Pivot bolt for the toggle of a hand-operated bolt cutter. The same bolt is wanted at three joints in each tool, so 30,000 a year.

Each joint, from the face under the bolt's head:
- a forged fork, 32 mm over its cheeks, with a 16.3 mm slot in the middle and 13 mm holes;
- an eye 16 mm thick in the slot, also bored 13 mm, which turns on the bolt under load;
- a washer, 10.5 mm bore and 2 mm thick, then an M10 locknut 11.4 mm high.

The eye pulls sideways with up to 21 kN, shared by the two cheeks. The nut has to be fully tight, yet the joint must stay free. Owners take the bolts out with ordinary spanners to change the jaws. The tool works in rain and dirt.

A tight nut and a free joint call for a shoulder. I make it 32.3 mm long: the washer is drawn hard against it and stands 0.3 mm clear of the cheeks.

The shank is 12.85 mm, with 0.15 mm of play in the 13 mm holes, and runs plain through both cheeks and the eye, so no thread bears. As a loose pin it bends under 10.5 kN × 7.9 mm, about 400 MPa. That is well inside class 10.9, at 940 MPa. I cold head it in 23MnB4, roll the M10 thread and harden it; at 30,000 a year heading wastes far less steel than turning.

The bolt is 48 mm long under the head, which leaves 2.3 mm of thread beyond the locknut. The hexagon is 18 mm across flats and 7.5 mm high, with chamfered corners.

The model, in FreeCAD:

```python
"""Centre bolt."""

from math import cos, radians, sin, tan

import FreeCAD as App
import Part
from FreeCAD import Vector

PIVOT_BORE = 13
PLAY = 0.15  # off the bolts' shanks
BOSS_T = 32
PIVOT_THREAD, PIVOT_SHANK, PIVOT_BOLT_L = 10, BOSS_T + 0.3, 48  # each nut draws its washer tight against the shoulder, clear of the forged cheeks
PITCH = {10: 1.5, 16: 2}  # ISO 261 coarse
POINT = {d: 0.6 * pitch for d, pitch in PITCH.items()}  # tips are chamfered to the thread's core, ISO 4753
PIVOT_HEX = (18, 7.5)


def turned(profile):
    """A solid of revolution about Z through (r, z)."""
    points = [Vector(r, 0, z) for r, z in profile]
    face = Part.Face(Part.makePolygon(points + points[:1]))
    return face.revolve(Vector(0, 0, 0), Vector(0, 0, 1), 360)


def chamfered(flats, height):
    """Profile round a hexagon whose corners are chamfered at 30 degrees on top."""
    r, corner = flats / 2 - 0.2, flats / 2 / cos(radians(30)) + 0.2
    drop = (corner - r) * tan(radians(30))
    return [(0, 0), (corner, 0), (corner, height - drop), (r, height), (0, height)]


def hexagon(flats, height):
    r = flats / 2 / cos(radians(30))
    corners = [Vector(r * cos(radians(a)), r * sin(radians(a)), 0) for a in range(0, 360, 60)]
    head = Part.Face(Part.makePolygon(corners + corners[:1])).extrude(Vector(0, 0, height))
    return head.common(turned(chamfered(flats, height)))


def shank(d, plain, thread, length):
    """Profile of a shoulder and the chamfered thread beyond it, from the head down."""
    return [(d / 2, -plain), (thread / 2, -plain), (thread / 2, POINT[thread] - length), (thread / 2 - POINT[thread], -length), (0, -length)]


d = PIVOT_BORE - PLAY
bolt = hexagon(*PIVOT_HEX).fuse(
    turned([(0, 0), (d / 2, 0), *shank(d, PIVOT_SHANK, PIVOT_THREAD, PIVOT_BOLT_L)])
).removeSplitter()

result = bolt
Part.show(result)
```
